- Fixed contact and cable terminal of one isolator pole, 577 A. Two face each other in a pole: one takes the feeder, one a busbar.
- Datum: pole's centre; y outward along the terminal, x across it.
- The tips of the two stand 24 mm apart. Sprung contacts press on both faces, up to y = 26. They span x = −12.7 to 6.7 closed and 15.3 to 34.7 open, and need an air gap of about 9 mm when open. Closing, they climb 0.25 mm onto the tip from its +x edge.
- Arc plates stand from x = 9.2 to 17.8, up to y = 34.
- The housing's wall, y = 46 to 60, clamps the terminal in a bed 38.6 wide and 9.5 high. Half-round keys, 9.4 across, stand at x = ±19, y = 53.
- Outside: one M12 bolt at y = 82, for a 38.1 mm busbar or two lugs back to back.
- 3,600 a year.

Outside the housing this is a bar end of 38.1 × 9.5 mm, the busbar's own width, with a 13.5 mm hole 20 from its end. Inside, it has to get out of the way of the open contacts.

The tip is therefore cut back on one side to 25.4 mm and ends at x = 6.35. The open contacts start at 15.3, which leaves 9.0 mm of air. At full width the tip would reach 19 and still touch them. The shoulder at y = 40 stays 6 mm clear of the arc plates. The tip keeps 25.4 × 9.5 = 242 mm², or 2.4 A/mm².

A 0.5 mm chamfer runs along the edge where the contacts climb on. Two half-round notches of 9.5 mm fit the housing's keys, so a pull on the cable does not rest on clamping alone.

Copper bar is sawn to 90 mm, milled from both faces and plated with 8 µm of silver, which keeps the sliding joint's resistance low.

The model, in FreeCAD:

```python
"""Isolator terminal."""

import math
import FreeCAD as App
import Part
from FreeCAD import Vector

CLEAR = {3: 3.4, 4: 4.5, 5: 5.5, 6: 6.6, 8: 9, 10: 11, 12: 13.5}  # clearance holes
BAR_W = 38.1
BAR_T = 9.525
BAR_END = 20  # DIN 43673 form 1: one hole, so far from the end
SHELL_Y = 60
END_WALL = 14
NOTCH_Y, NOTCH_D = SHELL_Y - END_WALL / 2, 9.525  # a notch in each edge keys a terminal to the end wall
TIP_W, TIP_Y, SHOULDER_Y, TERMINAL_END = 25.4, 12, 40, 102
TIP_ROOT, TIP_LEAD, TIP_EDGE, TERMINAL_BOLT = 5, 0.5, TIP_W - BAR_W / 2, TERMINAL_END - BAR_END


def holes(shape, points, d):
    """Cuts round holes through the thickness of the bar."""
    tools = [Part.makeCylinder(d / 2, BAR_T + 2, Vector(x, y, -BAR_T / 2 - 1)) for x, y in points]
    return shape.cut(tools)


half, t = BAR_W / 2, BAR_T / 2
root_x, root_y = TIP_EDGE + TIP_ROOT, SHOULDER_Y - TIP_ROOT  # centre of the root radius
root_start = Vector(TIP_EDGE, root_y, -t)
root_mid = Vector(root_x - TIP_ROOT * math.sqrt(0.5), root_y + TIP_ROOT * math.sqrt(0.5), -t)
root_end = Vector(root_x, SHOULDER_Y, -t)

sides = Part.makePolygon([
    root_end,
    Vector(half, SHOULDER_Y, -t),
    Vector(half, TERMINAL_END, -t),
    Vector(-half, TERMINAL_END, -t),
    Vector(-half, TIP_Y, -t),
    Vector(TIP_EDGE, TIP_Y, -t),
    root_start,
])
root = Part.Arc(root_start, root_mid, root_end).toShape()
terminal = Part.Face(Part.Wire(sides.Edges + [root])).extrude(Vector(0, 0, BAR_T))

rims = [
    e for e in terminal.Edges
    if abs(abs(e.CenterOfMass.z) - t) < 1e-4 and TIP_Y + 1 < e.CenterOfMass.y < SHOULDER_Y + 1
]
terminal = terminal.makeChamfer(TIP_LEAD, rims)
terminal = holes(terminal, [(s * half, NOTCH_Y) for s in (-1, 1)], NOTCH_D)
terminal = holes(terminal, [(0, TERMINAL_BOLT)], CLEAR[12])  # DIN 43673 bar end 40, form 1, for lugs M12

result = terminal
Part.show(result)
```
